- Body of a boxing robot; carries waist and shoulder drives and electronics. 200 a year.
- Datum: waist axis at hip height; x left, y back, z up, mm.
- Bushes, 23 across: waist through floor (underside z 42); shoulders at y 0, z 80 through sides (outer faces x ±58).
- Drive screws M2, behind each axis: 20 back, ±7.5; 27.5 back, 0.
- Drive supports on back, M2: (±3.5, z 85); (±22, z 76.5, 83.5).
- Circuit board behind y 35: M3 at (±22.5, z 56, 90); plug 8.2 × 15.6 at (−14.5, z 55). Leads enter through the back at x ±34–45, z 64–82; limb leads leave by the lower corners.
- Front plate meets y −30; roof top z 99.5. M2 blocks: sides (y −27.5, z 66, 74, 87.5, 95.5); floor (±35.5, y −27.5), (−22.7, y −18, −3); back (±44, ±52, z 95.5).
- Lead ties, 7 pitch: (±36, y 7, 19).
- Shoulder tilt 6.2 N m; drive torque 4.4 N m.

Three drive axes and a circuit board have to hold their places on one body, so back, sides and floor are a single blank of 1.5 mm 5052-H32, laser-cut and folded three times. The front and top stay open for fitting the drives.

The bush holes are 23.1 mm, which gives the 23 mm bushes 0.1 mm. The sheet round them takes the shoulder's tilt.

Floor and sides each join only the back. The sides start at z 63 and the floor ends at x ±42, so both lower corners are open and the leads leave there without crossing an edge fold.

Two windows in the back let the limb leads in from the board. A square lower outer corner would leave about 4 mm to the slanted edge of the back. Clipping it by 7 mm leaves more than 8 mm.

M2 screws get 2.4 mm holes and M3 screws 3.4 mm, to absorb the scatter of the folds.

The part in CadQuery (millimetres):

```python
"""Torso shell. Back, side walls and floor."""

import cadquery as cq

T = 1.5
M2_CLEAR = 2.4
M3_CLEAR = 3.4
FACE = 19  # from the middle to either mounting face
CASE_HOLES = [(20, 7.5), (20, -7.5), (27.5, 0)]
TIE_PITCH = 7
TIE_HOLE = 3
LEG_TIE = (36, 19)
ARM_TIE = (36, 7)
BUSH_HOLE = 23.1
THRUST_H = 4
YOKE_GAP = 2
SHOULDER_RISER = 3
WAIST_RISER = 10
SHOULDER_FACE, WAIST_FACE = FACE + SHOULDER_RISER + T + YOKE_GAP, FACE + WAIST_RISER + T + THRUST_H
PELVIS_TOP = 38
FLOOR = PELVIS_TOP + THRUST_H
ROOF, WALL_X, WALL_FOOT, FLOOR_X = 99.5, 58, 63, 42
CHEST_Y, BACK_Y = -31.5, 35
SHOULDER_Z = 80
WINDOW_IN, WINDOW_OUT, WINDOW_FOOT, WINDOW_TOP = 29.5, 49.5, 62, 88
WINDOW_CLIP = 7  # keeps a web between window and slanted edge, behind the leads
CUBE = 5
CUBE_PITCH = 8
CUBE_INSET = T + CUBE / 2
CUBES_REAR_TOP = (-48, 48)
CUBES_FLOOR = (-35.5, 35.5)
CUBES_WALL = (70, 91.5)
MOUNT_HOLE = -12.5
MOUNT_PITCH = 7
WAIST_Z, PITCH_X = PELVIS_TOP + WAIST_FACE, WALL_X + YOKE_GAP - SHOULDER_FACE
BOARD_Z = 73
BOARD_T = 1.6
BOARD_HOLES = [(x, y) for x in (-22.5, 22.5) for y in (-17, 17)]
INLET = (14.5, -18)
XT_W = 15.6
XT_T = 8.2
FUSE_CUBES = (-18, -3)
FUSE_X = -INLET[0] - XT_T / 2
XT_Z = BOARD_Z + INLET[1]


def both_sides(*half):
    """The corners of an outline that is symmetric about x = 0, from those of one half."""
    return [*half, *((-x, y) for x, y in reversed(half))]


def tie_holes(*spots):
    """Two holes for each cable tie, on both sides of the robot."""
    return [(s * x, y + k * TIE_PITCH / 2) for x, y in spots for s in (1, -1) for k in (1, -1)]


def pairs(middles):
    return [m + s * CUBE_PITCH / 2 for m in middles for s in (1, -1)]


def mount_holes():
    """Where the three inner mounts are screwed to the back, as (x, z)."""
    return ([(s * MOUNT_PITCH / 2, WAIST_Z - MOUNT_HOLE) for s in (1, -1)]
            + [(s * (PITCH_X + MOUNT_HOLE), SHOULDER_Z + k * MOUNT_PITCH / 2) for s in (1, -1) for k in (1, -1)])


side, foot, fold, front = WALL_X - 2 * T, FLOOR + 2 * T, BACK_Y - 2 * T, CHEST_Y + T

# Back
back = (
    cq.Workplane("XZ", origin=(0, BACK_Y, 0))
    .polyline(both_sides((FLOOR_X, foot), (FLOOR_X, foot + 1), (side, WALL_FOOT - 1), (side, ROOF)))
    .close()
    .pushPoints([(x, ROOF - CUBE_INSET) for x in pairs(CUBES_REAR_TOP)] + mount_holes())
    .circle(M2_CLEAR / 2)
    .pushPoints([(x, BOARD_Z + z) for x, z in BOARD_HOLES])
    .circle(M3_CLEAR / 2)
    .extrude(T)
)
window = (
    cq.Workplane("XZ", origin=(0, BACK_Y, 0))
    .polyline([
        (WINDOW_IN, WINDOW_FOOT),
        (WINDOW_OUT - WINDOW_CLIP, WINDOW_FOOT),
        (WINDOW_OUT, WINDOW_FOOT + WINDOW_CLIP),
        (WINDOW_OUT, WINDOW_TOP),
        (WINDOW_IN, WINDOW_TOP),
    ])
    .close()
    .extrude(T)
    .edges("|Y and (not (<X or >Z))")
    .fillet(5)
    .edges("|Y and (<X or >Z)")
    .fillet(2)
)
# for the board's supply plug
plug = (
    cq.Workplane("XZ", origin=(0, BACK_Y, 0))
    .moveTo(-INLET[0], XT_Z)
    .rect(XT_T + 0.8, XT_W + 0.8)
    .extrude(T)
    .edges("|Y")
    .fillet(0.8)
)
back = back.cut(window).cut(window.mirror("YZ")).cut(plug)

# Side wall, with its bend to the back
wall = (
    cq.Workplane("YZ", origin=(WALL_X - T, 0, 0))
    .moveTo((front + fold) / 2, (WALL_FOOT + ROOF) / 2)
    .rect(fold - front, ROOF - WALL_FOOT)
    .pushPoints([(0, SHOULDER_Z)])
    .circle(BUSH_HOLE / 2)
    .pushPoints([(y, SHOULDER_Z + z) for y, z in CASE_HOLES] + [(CHEST_Y + CUBE_INSET, z) for z in pairs(CUBES_WALL)])
    .circle(M2_CLEAR / 2)
    .extrude(T)
)
wall_bend = (
    cq.Workplane("YZ", origin=(side, fold, 0))
    .moveTo(1.5 * T, (WALL_FOOT + ROOF) / 2)
    .rect(T, ROOF - WALL_FOOT)
    .revolve(90, (0, 0, 0), (0, -1, 0))
)
wall = wall.union(wall_bend)

# Floor, with its bend to the back
floor = (
    cq.Workplane("XY", origin=(0, 0, FLOOR))
    .moveTo(0, (front + fold) / 2)
    .rect(2 * FLOOR_X, fold - front)
    .pushPoints([(0, 0)])
    .circle(BUSH_HOLE / 2)
    .pushPoints(
        [(x, y) for y, x in CASE_HOLES]
        + [(x, CHEST_Y + CUBE_INSET) for x in CUBES_FLOOR]
        + [(FUSE_X - BOARD_T - CUBE / 2, y) for y in FUSE_CUBES]
    )
    .circle(M2_CLEAR / 2)
    .pushPoints(tie_holes(LEG_TIE, ARM_TIE))
    .circle(TIE_HOLE / 2)
    .extrude(T)
)
floor_bend = (
    cq.Workplane("XY", origin=(0, fold, foot))
    .moveTo(0, 1.5 * T)
    .rect(2 * FLOOR_X, T)
    .revolve(90, (0, 0, 0), (-1, 0, 0))
)
floor = floor.union(floor_bend)

result = back.union(wall).union(wall.mirror("YZ")).union(floor)
```
